Three of these gears in series, all alike, sit in each of a toy's two wheel gearboxes, so 180,000 are needed a year; each reduces 3 to 1 in module 0.5 at 20 degrees, the first being driven by a ten-tooth pinion with a profile shift of +0.3. They run greased on fixed 2 mm steel pins 10 mm apart, each gear 2.7 mm further along than the one before. From the input face of the last one, the output gear (44 teeth, shift −0.3, 11.45 mm tip radius, 13.5 mm away) lies from 3.2 to 6.2 mm and takes up to 0.1 N m, and beyond it a fixed boss of 4.4 mm holds the pin's end.

Ten teeth driving thirty give the 3 to 1, so each piece is a 30-tooth wheel with a 10-tooth pinion on it, in one acetal moulding. Shifts of −0.3 and +0.3 strengthen the small pinion and keep the centres at 10 mm.

The wheel is 2.2 mm thick, which leaves 0.5 mm to the next one in the 2.7 mm step. The pinion runs on to 6.5 mm, 0.3 mm past the output gear. It has to: the gear's tips leave only 13.5 − 11.45 = 2.05 mm to the pin's axis, and the boss has a radius of 2.2 mm, so the boss must start beyond them.

The worst tooth load is 100 / 11 = 9 N on the last pinion. Over a 3 mm face, with a form factor of about 0.25, that is 9 / (3 × 0.5 × 0.25) = 24 MPa, which acetal stands.

The bore is 2.08 mm. The gate sits in a dimple 0.6 mm deep, so that its stub can't touch the neighbouring gear.

The part in CadQuery (millimetres):

```python
"""Double gear."""

import math
import cadquery as cq

GEAR_PLAY = 0.08  # in the bores and bearings that set a mesh
GATE_WELL_D, GATE_WELL_DEPTH = 1.6, 0.6  # the dimple in which a pin gate's stub stays under the face
PIN_D = 2
MODULE, PRESSURE_ANGLE, BACKLASH, SHIFT = 0.5, 20, 0.08, 0.3
PINION_ADDENDUM, WHEEL_ADDENDUM, DEDENDUM = 0.9, 1.2, 1.4  # modules: long teeth keep the contact ratio over 1.2 with all play taken up
PINION_TEETH = 10
WHEEL_TEETH = 30
GEAR_GATE_AT = (4, 0)  # in a double gear's web
GEAR_T = 2.2
PINION_L = 4.3


def tan(degrees):
    return math.tan(math.radians(degrees))


def gear_outline(plane, count, shift=0.0, addendum=1.0):
    """The outline of an involute spur gear, with a tooth on +x."""
    pitch = MODULE * count / 2
    base, root, tip = pitch * math.cos(math.radians(PRESSURE_ANGLE)), pitch + MODULE * (shift - DEDENDUM), pitch + MODULE * (shift + addendum)
    involute = lambda r: math.sqrt(max(r * r / base**2 - 1, 0)) - math.acos(min(base / r, 1))
    half = lambda r: (MODULE * (math.pi / 2 + 2 * shift * tan(PRESSURE_ANGLE)) - BACKLASH / 2) / (2 * pitch) + involute(pitch) - involute(r)
    at = lambda r, angle: (r * math.cos(angle), r * math.sin(angle))
    step, flank = 2 * math.pi / count, (base + tip) / 2
    outline = plane.moveTo(*at(root, -half(base)))
    for middle in (k * step for k in range(count)):
        outline = (
            outline.lineTo(*at(base, middle - half(base)))
            .threePointArc(at(flank, middle - half(flank)), at(tip, middle - half(tip)))
            .threePointArc(at(tip, middle), at(tip, middle + half(tip)))
            .threePointArc(at(flank, middle + half(flank)), at(base, middle + half(base)))
            .lineTo(*at(root, middle + half(base)))
            .threePointArc(at(root, middle + step / 2), at(root, middle + step - half(base)))
        )
    return outline.close()


teeth = WHEEL_TEETH
shift = -SHIFT
addendum = WHEEL_ADDENDUM
wide = GEAR_T
pinion_length = PINION_L

wheel = gear_outline(cq.Workplane("XY"), teeth, shift, addendum).extrude(wide)
pinion = gear_outline(cq.Workplane("XY", origin=(0, 0, wide)), PINION_TEETH, SHIFT, PINION_ADDENDUM).extrude(pinion_length)
gate_well = cq.Solid.makeCone(GATE_WELL_D / 2 + GATE_WELL_DEPTH * tan(20), GATE_WELL_D / 2, GATE_WELL_DEPTH, cq.Vector(*GEAR_GATE_AT, 0))
bore = PIN_D + GEAR_PLAY

result = (
    wheel.union(pinion)
    .cut(cq.Workplane(obj=gate_well))
    .faces("<Z")
    .workplane(origin=(0, 0, 0))
    .cskHole(bore, bore + 2 * 0.2, 90)
)
```
